Barrier in front of an upper roller, on a ring head's open face. 120 a year.
- It keeps fingers from reaching over the roller's face to the nip, and holds the neighbouring ends of two nip guards.
- Depths are from the ring's middle plane toward the front; sideways sizes from the roller's centre line.
- It is fixed to the inside of a corner plate, at depth 100, along the plate's straight edge.
- The guards' lips lie on it from the ring's side, with M6 screws at 105 to either side and depth 77.5.
- The roller's end face is at depth 50.
- The roller hangs in a fork. The nose of the fork's front cheek stands in the barrier's plane: 110 wide at its tip, 113 where it is 5 mm further from the ring, with its outer face at depth 74. The fork can be set 3 mm forward or back, and must never touch.
- Gaps of more than 10 mm are too large.
- Only a hand's push on the guards loads it.

One flat piece can span the whole roller, because the fork's cheek already blocks the middle. It is laser-cut from 5 mm S235, 240 × 45, and welded by one long edge to the corner plate.

The 45 mm reach from the plate at depth 100 to depth 55, which leaves 5 mm to the roller's face.

A notch 120 wide and 24 deep goes round the cheek. In front of the cheek the gap is 5 mm, and still 2 when the fork is set fully forward. With the fork fully back it is 8, within the 10 allowed. At the sides the gap is 5 mm at the cheek's tip and 3.5 where the nose has widened. A strip 21 mm deep remains in front of the notch and joins the two arms.

Each arm has an M6 thread for one guard's lip, 15 mm from its end. With both threads in the same piece, their 210 mm spacing doesn't depend on the welding.

The part in CadQuery (millimetres):

```python
"""Fork baffle. Its +Y edge is welded to the corner plate; the notch clears the cheek of an upper roller's fork.

The origin is on the roller's centre line at depth 77.5, on the face that bears the guards' lips; +Y points to the front, +Z away from the ring.
"""

import cadquery as cq

CHANNEL_W = 200
FLANGE_Y = CHANNEL_W / 2
CHEEK_NOSE_W = 110
CHEEK_T = 20
CHEEK_Y = 54
GUARD_GAP = 5
BAFFLE_T, BAFFLE_H, BAFFLE_SCREW_PITCH, BAFFLE_END = 5, 45, 210, 15

notch = (
    cq.Workplane("XY")
    .center(0, CHEEK_Y + CHEEK_T + GUARD_GAP - FLANGE_Y)
    .rect(CHEEK_NOSE_W + 2 * GUARD_GAP, BAFFLE_H)
    .extrude(BAFFLE_T)
)

baffle = (
    cq.Workplane("XY")
    .rect(BAFFLE_SCREW_PITCH + 2 * BAFFLE_END, BAFFLE_H)
    .extrude(BAFFLE_T)
    .cut(notch)
    .cut(cq.Workplane("XY").rarray(BAFFLE_SCREW_PITCH, 1, 2, 1).circle(6 / 2).extrude(BAFFLE_T))
)

result = baffle
```
